Players turn a launcher's barrel by hand to choose the spin, and this part keeps the barrel in its sleeve and limits the turn to 90° each way. Along the barrel from its flange, in mm: the sleeve ends at 26, the wheel brackets begin at 38, and an M5 spring plunger screws radially into the 47 mm barrel at 30.6, with a nut 8 mm across flats tightened at radius 30. Call the plunger's direction at mid-turn x; then fixed blocks on the sleeve's end stand 3 mm high at y ±27.6 to ±29.6, with their faces at x −5. A rough hand puts 25 N on the head 76 mm off the axis. Plan for 4,000 yearly.

The plunger can do a second job: it passes through the collar into the barrel, and its nut clamps the collar there. No other fixing is needed.

The ring starts at 26.2, so the barrel turns with 0.2 mm of end play, and ends at 35, clear of the brackets. Its bore is 47.25 mm and its wall about 3.6 mm. A lug 10 mm wide reaches to radius 30. Half its width matches the blocks' 5 mm offset, so it stops at exactly a quarter turn, and its flat end seats the nut.

The rough hand gives 25 × 0.076 = 1.9 N m. That is 66 N on the lug and 81 N on the plunger at the barrel's surface. Over 5 × 6.4 mm of collar the plunger presses with 2.5 MPa, easy for glass-filled nylon. It is injection moulded, and a side pin in the mould forms the 5.1 mm hole.

The model, in CadQuery:

```python
"""Roll collar. It keeps the barrel in its sleeve; its lug meets the stops a quarter turn to each side."""

import cadquery as cq

FINE_DRAFT = 0.6
SLEEVE_END = 26
ROLL_COLLAR_END = 35
ROLL_LUG = 10
BARREL_D = 47
PLUNGER_Z = 30.6
PLUNGER_SEAT = 30

PLUNGER_BORE, ROLL_COLLAR_D, ROLL_COLLAR_START = 5.1, 54.4, SLEEVE_END + 0.2

start = ROLL_COLLAR_START
high = ROLL_COLLAR_END - start
base = cq.Workplane("XY", origin=(0, 0, start))

collar = base.circle(ROLL_COLLAR_D / 2).extrude(high, taper=FINE_DRAFT)

x0, x1 = BARREL_D / 2, PLUNGER_SEAT + 0.03
lug = base.center((x0 + x1) / 2, 0).rect(x1 - x0, ROLL_LUG).extrude(high, taper=FINE_DRAFT)

# Drafted round hole, d across at the floor.
well = base.circle((BARREL_D + 0.25) / 2).extrude(high, taper=-FINE_DRAFT)

# Round hole that the mould's side pin forms.
plunger_bore = (
    cq.Workplane("YZ", origin=(PLUNGER_SEAT + 1, 0, PLUNGER_Z))
    .circle(PLUNGER_BORE / 2)
    .extrude(-10)
)

result = collar.union(lug).cut(well).cut(plunger_bore)
```
